At each end of a battery's series chain, four cells in a square at 22.5 mm centres must be joined and their current led down the back of the pack. The load is 33 A for long periods and 112 A at peak. The cells' sides end 22 mm behind the square's centre. On one copy a cable of 6.4 mm diameter is soldered on, 14 mm to one side of the centre and 19.7 mm below the terminals. On the other, a fuse blade 12 mm wide comes up on the centre line, and the fuse's body begins 25.5 mm below the terminals. The yearly number is 300.

One piece of 0.3 mm copper collects the current and turns it downward, which saves a joint in the 112 A path. The flat part is 33.5 mm square, with a 1 × 6 mm slit over each cell so that it lies flat for laser welding.

The tab is folded down 24.8 mm behind the centre, 2.8 mm clear of the cells. It is 25 mm long, so it stops 0.5 mm above the fuse's body and gives the blade as much length to solder to as there is.

Its 31 mm width reaches 15.5 mm to each side. That takes in the cable's centre, 14 mm out, and gives a section of 9.3 mm², or 12 A/mm² at peak.

The bend has an inside radius of 0.6 mm, twice the thickness. Because the piece is symmetrical, the same one serves the cable and the fuse.

CAD program (FreeCAD, mm):

```python
"""End bus."""

import FreeCAD as App
import Part
from FreeCAD import Vector

CELL_PITCH = 22.5
BUS_T, BUS_MARGIN, BUS_SLIT, BUS_TAB, BUS_BEND = 0.3, 5.5, (1, 6), 25, 0.6
BUS_TAB_Y, BUS_TAB_W = CELL_PITCH + 2.3, 31


def slit(x, y):
    """Round-ended slit along y, centred on x, y."""
    r = BUS_SLIT[0] / 2
    h = BUS_SLIT[1] / 2 - r
    a, b = Vector(x + r, y - h, 0), Vector(x + r, y + h, 0)
    c, d = Vector(x - r, y + h, 0), Vector(x - r, y - h, 0)
    wire = Part.Wire([
        Part.LineSegment(a, b).toShape(),
        Part.Arc(b, Vector(x, y + h + r, 0), c).toShape(),
        Part.LineSegment(c, d).toShape(),
        Part.Arc(d, Vector(x, y - h - r, 0), a).toShape(),
    ])
    return Part.Face(wire).extrude(Vector(0, 0, BUS_T))


def bus_strip(rows):
    """Copper strip over two cells by so many, slit over each cell so that it lies flat for welding."""
    width = CELL_PITCH + 2 * BUS_MARGIN
    height = (rows - 1) * CELL_PITCH + 2 * BUS_MARGIN
    strip = Part.makeBox(width, height, BUS_T, Vector(-width / 2, -height / 2, 0))
    corners = [e for e in strip.Edges if e.BoundBox.ZLength > BUS_T / 2]
    strip = strip.makeFillet(2, corners)
    slits = [
        slit((i - 0.5) * CELL_PITCH, (j - (rows - 1) / 2) * CELL_PITCH)
        for i in range(2)
        for j in range(rows)
    ]
    return strip.cut(slits)


def bend_edge(shape, y, z):
    """The edge along x that passes through y, z."""
    return [e for e in shape.Edges if e.CenterOfMass.distanceToPoint(Vector(0, y, z)) < 0.01]


profile = [
    (CELL_PITCH * 0.7, 0),
    (BUS_TAB_Y, 0),
    (BUS_TAB_Y, -BUS_TAB),
    (BUS_TAB_Y + BUS_T, -BUS_TAB),
    (BUS_TAB_Y + BUS_T, BUS_T),
    (CELL_PITCH * 0.7, BUS_T),
]
points = [Vector(-BUS_TAB_W / 2, y, z) for y, z in profile]
tab = Part.Face(Part.makePolygon(points + points[:1])).extrude(Vector(BUS_TAB_W, 0, 0))
tab = tab.makeFillet(BUS_BEND + BUS_T, bend_edge(tab, BUS_TAB_Y + BUS_T, BUS_T))
tab = tab.makeFillet(BUS_BEND, bend_edge(tab, BUS_TAB_Y, 0))

bus = bus_strip(2).fuse(tab).removeSplitter()

result = bus
Part.show(result)
```
